A fan rotor of 0.9 kg hangs from its hub and turns in two 608 bearings inside a fixed tube. We need the shaft between them.

Measure from the lower face of the lower bearing, upward. The bearings (8 mm bore, 7 wide) sit at 0 to 7 and 40 to 47; the shaft must slide into both by hand. The hub's bore is 7.97, from 55 to 67, and the shaft is pressed into it without standing out at the top. The middle of the rotor's mass can be taken at 28.

A spring pushes the hub up with 27 N. The shaft has to pass that pull to the underside of the lower inner ring, and must come apart there for bearing changes. A cover lies 11 below the datum.

The rotor drives the fan directly, so the shaft carries no motor torque. The fan runs at up to 3,600 rpm in any attitude. The air gap is only 0.25. Quantity: 20,000 a year.

One diameter does everything. Ground shafting of 8 g6, about 7.99, slides in the bearings, with a light push by hand at the limits of both, and is 0.02 tight in the hub, so the stock is only sawn to length. Ends and groove are the only turned features.

With the fan's axis level, 9 N acts 27 below the hub's lower end: 243 N mm, or about 5 MPa in an 8 mm shaft. The bending it causes moves the rotor by less than 0.01, which the 0.25 gap can spare.

The 27 N pull goes through a standard DIN 471 circlip under the lower bearing. Its groove is 7.6 across and 0.9 wide and starts 1.7 from the end, so a land remains below the ring to carry the load. The ring comes off with pliers.

The length is 68.5, from −2.5 to 66: 1 short of the hub's top and well clear of the cover. Chamfers of 0.5 lead it into hub and bearings.

The part in FreeCAD (millimetres):

```python
"""Shaft, standing on z = 0, which is 2.5 below the brief's datum.

STACK_Z and BEARING_Z count from the fan's mounting face, 13 below that datum.
"""

import FreeCAD as App
import Part
from FreeCAD import Vector

STACK_Z = 30
BELL_H = 50
SHAFT_D = 8
SHAFT_SUNK = 1
CHAMFER = 0.5
SHAFT_L = 68.5
SHAFT_PLAY = 0.01
BEARING_Z = (13, 53)
CLIP_T, CLIP_GROOVE_D, CLIP_GROOVE_W = 0.8, 7.6, 0.9  # DIN 471 8 x 0.8
SHAFT_Z = STACK_Z + BELL_H - SHAFT_SUNK - SHAFT_L
CLIP_AT = BEARING_Z[0] - CLIP_T - SHAFT_Z

shaft = Part.makeCylinder((SHAFT_D - SHAFT_PLAY) / 2, SHAFT_L)
shaft = shaft.makeChamfer(CHAMFER, [e for e in shaft.Edges if isinstance(e.Curve, Part.Circle)])

groove = Part.makeCylinder(SHAFT_D, CLIP_GROOVE_W, Vector(0, 0, CLIP_AT))
groove = groove.cut(Part.makeCylinder(CLIP_GROOVE_D / 2, CLIP_GROOVE_W, Vector(0, 0, CLIP_AT)))
shaft = shaft.cut(groove)

result = shaft
Part.show(result)
```
